Closes the drive end of a servomotor and carries it on the machine. Datum: mounting face z = 0, shaft end positive; angles from +X.
- Machine: 180 mm square face, four M12 on a 200 mm circle at 45°, pilot 114.3 h7 x 3.2 mm. A coupling hub turns at z = 3.
- Aluminium frame: end face z = -18, bore 153 mm; four M8 threads on a 182 mm circle from 60°; 4 mm dowel on the same circle at 300°, standing out 4 mm. Sealed by an O-ring of 2 mm section.
- Bearing 80 x 18 mm, front face z = -13. It must slide when warm, against a 750 N spring 4.5 mm high.
- Shaft seal 52 x 7 mm, front face z = 1.2.
- Brake, 140 mm across: face z = -39, three M6 on a 124 mm circle from 30°, 35 N m.
- Bearing load 1870 N across.
- Coolant spray; 3000 a year.

The bearing must slide in its seat hot and cold, so the seat should grow as the bearing does. Cast iron nearly does; aluminium would open by 80 x 11e-6 x 60 = 0.05 mm at 60 K. Sand casting suits 3000 a year and forms the pocket between bearing boss and spigot.

The seat is 80.02 mm, in a boss with about 14 mm of wall. Three pads rise past the boss to the brake's face, and a 3 mm lip on each centres the brake. The M8 heads sink into 14 mm counterbores, 11 mm deep: head and washer take 10 mm, so they stay below the mounting face. The pilot is recessed to z = 1.7 inside 90 mm, which leaves the coupling hub 1.3 mm.

Bearing seat and frame spigot are turned in one chucking. The spigot then holds the piece while pilot and seal seat are cut, so all run true to the shaft.

The part in CadQuery (millimetres):

```python
"""Front bracket."""

import math
import cadquery as cq

PITCH = {2.5: 0.45, 3: 0.5, 4: 0.7, 5: 0.8, 6: 1.0, 8: 1.25, 12: 1.75}
TAP_DRILL = {2.5: 2.05, 3: 2.5, 4: 3.3, 5: 4.2, 6: 5.0, 8: 6.8, 12: 10.2}
CLEARANCE = {2.5: 2.7, 3: 3.4, 4: 4.5, 5: 5.5, 6: 6.6, 8: 9.0}
DRILL_POINT = 140
SPIGOT_PLAY = 0.06
BEARING_PLAY = 0.02  # H7
LEAD_IN = 0.5
EDGE_BREAK = 0.35  # on the rims of mounting holes and counterbores; the flange's outline is to be broken as much, and is drawn sharp
IRON_STOCK, IRON_DRAFT = 2.5, 3
FLANGE, FLANGE_T, FLANGE_R = 180, 18, 30
MOUNT_PCD, MOUNT_HOLE = 200, 13.5
PILOT_D, PILOT_H = 114.3, 3.2
PILOT_RECESS_D, Z_PILOT_RECESS = 90, 1.7  # a hub pushed home on the shaft's shoulder turns 1.3 clear of it
BARREL_D = 169
FRONT_REGISTER = 153
SPIGOT_L = 8
O_GROOVE_W = 2.7
O_GROOVE_DEPTH = 1.5
O_GROOVE_AT = 3.8
BOLT_PCD = 182
BOLT_ANGLE = 60
DOWEL_D, DOWEL_L, DOWEL_IN, DOWEL_PLAY, DOWEL_ANGLE = 4, 12, 8, 0.2, 300
Z_FRAME = -FLANGE_T
FRONT_BEARING, Z_FRONT_BEARING = (40, 80, 18), -13  # 6208: bore, outside, width
SEAL_D = 52
SEAL_W = 7
Z_SEAL = Z_PILOT_RECESS - 0.5
WAVE_H = 4.5
Z_FRONT_BOSS, Z_SPRING_SEAT = Z_FRONT_BEARING - FRONT_BEARING[2], Z_FRONT_BEARING + WAVE_H
BRAKE_D = 140
BRAKE_PCD = 124
Z_BRAKE = -39
BRAKE_ANGLE = 30
BRAKE_TAP = 15
THROAT_D, FRONT_SEAT_D = 46, FRONT_BEARING[1] + BEARING_PLAY
FRONT_BOSS_D, FRONT_RING_BORE, Z_FRONT_POCKET, POCKET_R = 108, 138, -14, 3
PAD_W, PAD_L, PAD_BORE, PAD_OUTSIDE, PAD_LIP = 23, 29, 110, 149, 3
BOLT_COUNTERBORE, Z_FRONT_BOLT = 14, -11


def tan(angle):
    return math.tan(math.radians(angle))


def polar(radius, angle):
    return radius * math.cos(math.radians(angle)), radius * math.sin(math.radians(angle))


def on_circle(pcd, count, first):
    return [polar(pcd / 2, first + 360 * k / count) for k in range(count)]


BOLTS = on_circle(BOLT_PCD, 4, BOLT_ANGLE)
DOWEL = polar(BOLT_PCD / 2, DOWEL_ANGLE)
MOUNTS = on_circle(MOUNT_PCD, 4, 45)
BRAKE_SCREWS = on_circle(BRAKE_PCD, 3, BRAKE_ANGLE)


def turn(points):
    """A solid turned about Z, from (radius, z) corners."""
    return cq.Workplane("XZ").polyline(points).close().revolve(360, (0, 0), (0, 1))


def drill_depth(size, thread_depth):
    return thread_depth + 2 * PITCH[size]


def point_length(d):
    return d / 2 / tan(DRILL_POINT / 2)


def blind_hole(d, depth, thread=0, thread_depth=0):
    """What a drill, and after it a tap or reamer, takes away above z = 0."""
    mouth = [(thread / 2, 0), (thread / 2, thread_depth), (d / 2, thread_depth)] if thread else [(d / 2, 0)]
    return turn([(0, 0), *mouth, (d / 2, depth), (0, depth + point_length(d))])


def tapped_hole(size, thread_depth):
    return blind_hole(TAP_DRILL[size], drill_depth(size, thread_depth), size, thread_depth)


FRONT_OUTSIDE = [(FRONT_REGISTER / 2 - SPIGOT_PLAY / 2, Z_FRAME),
                 (FRONT_REGISTER / 2 - SPIGOT_PLAY / 2, Z_FRAME - SPIGOT_L + 1), (FRONT_REGISTER / 2 - 1, Z_FRAME - SPIGOT_L),
                 (PAD_OUTSIDE / 2, Z_FRAME - SPIGOT_L), (PAD_OUTSIDE / 2, Z_BRAKE - PAD_LIP)]
BRAKE_PILOT = BRAKE_D + 0.1
FRONT_INSIDE = [(BRAKE_PILOT / 2 + LEAD_IN, Z_BRAKE - PAD_LIP), (BRAKE_PILOT / 2, Z_BRAKE - PAD_LIP + LEAD_IN),
                (BRAKE_PILOT / 2, Z_BRAKE), (PAD_BORE / 2, Z_BRAKE), (PAD_BORE / 2, Z_FRONT_BOSS),
                (FRONT_SEAT_D / 2 + 1, Z_FRONT_BOSS), (FRONT_SEAT_D / 2, Z_FRONT_BOSS + 1), (FRONT_SEAT_D / 2, Z_SPRING_SEAT),
                (THROAT_D / 2, Z_SPRING_SEAT), (THROAT_D / 2, Z_SEAL - SEAL_W)]
FRONT_SEAL_BORE = [(SEAL_D / 2, Z_SEAL - SEAL_W), (SEAL_D / 2, Z_PILOT_RECESS - 1),
                   (SEAL_D / 2 + LEAD_IN, Z_PILOT_RECESS), (PILOT_RECESS_D / 2, Z_PILOT_RECESS),
                   (PILOT_RECESS_D / 2, PILOT_H - LEAD_IN), (PILOT_RECESS_D / 2 + LEAD_IN, PILOT_H)]
FRONT_FACE = [(PILOT_D / 2 - LEAD_IN, PILOT_H), (PILOT_D / 2, PILOT_H - LEAD_IN), (PILOT_D / 2, 0)]


def cast_pocket():
    """The as-cast hollow round the bearing boss, interrupted by the three brake pads."""
    s, lean = IRON_STOCK, tan(IRON_DRAFT)
    ring_top, boss_top = Z_FRAME - SPIGOT_L - s, Z_FRONT_BOSS - s
    bottom = Z_BRAKE - PAD_LIP - 1
    pocket = turn([
        (BARREL_D / 2, ring_top), (FRONT_RING_BORE / 2, ring_top),
        (FRONT_RING_BORE / 2 - lean * (Z_FRONT_POCKET - ring_top), Z_FRONT_POCKET),
        (FRONT_BOSS_D / 2 + lean * (Z_FRONT_POCKET - boss_top), Z_FRONT_POCKET),
        (FRONT_BOSS_D / 2, boss_top), (FRONT_BOSS_D / 2, bottom), (BARREL_D / 2, bottom),
    ]).faces(">Z").edges().fillet(POCKET_R)
    pad_root = cq.Plane((BRAKE_PCD / 2 + 1.5, 0, Z_FRONT_POCKET + 1), (1, 0, 0), (0, 0, -1))
    pad = (
        cq.Workplane(pad_root)
        .placeSketch(cq.Sketch().rect(PAD_L, PAD_W).vertices().fillet(5))
        .extrude(Z_FRONT_POCKET + 1 - (Z_BRAKE - PAD_LIP - s), taper=IRON_DRAFT)
    )
    for k in range(3):
        pocket = pocket.cut(pad.rotate((0, 0, 0), (0, 0, 1), BRAKE_ANGLE + 120 * k))
    return pocket


turned = turn([*FRONT_OUTSIDE, *FRONT_INSIDE, *FRONT_SEAL_BORE, *FRONT_FACE, (FLANGE, 0), (FLANGE, Z_FRAME)])
o_ring_groove = (
    cq.Workplane("XY", origin=(0, 0, Z_FRAME - O_GROOVE_AT - O_GROOVE_W / 2))
    .circle(FRONT_REGISTER / 2 + 1)
    .circle(FRONT_REGISTER / 2 - O_GROOVE_DEPTH)
    .extrude(O_GROOVE_W)
)

bracket = (
    cq.Workplane("XY")
    .box(FLANGE, FLANGE, FLANGE)
    .edges("|Z").fillet(FLANGE_R)
    .intersect(turned)
    .cut(cast_pocket())
    .cut(o_ring_groove)
    .pushPoints(MOUNTS).hole(MOUNT_HOLE)
    .pushPoints(BOLTS).cboreHole(CLEARANCE[8], BOLT_COUNTERBORE, -Z_FRONT_BOLT)
)
bracket = (
    bracket.edges("%CIRCLE")
    .filter(lambda e: round(2 * e.radius(), 1) in (MOUNT_HOLE, BOLT_COUNTERBORE) and round(e.Center().z) in (0, Z_FRAME))
    .chamfer(EDGE_BREAK)
)
for x, y in BRAKE_SCREWS:
    bracket = bracket.cut(tapped_hole(6, BRAKE_TAP).translate((x, y, Z_BRAKE)))
bracket = bracket.cut(blind_hole(DOWEL_D + DOWEL_PLAY, DOWEL_L - DOWEL_IN + 1).translate((*DOWEL, Z_FRAME)))

result = bracket
```
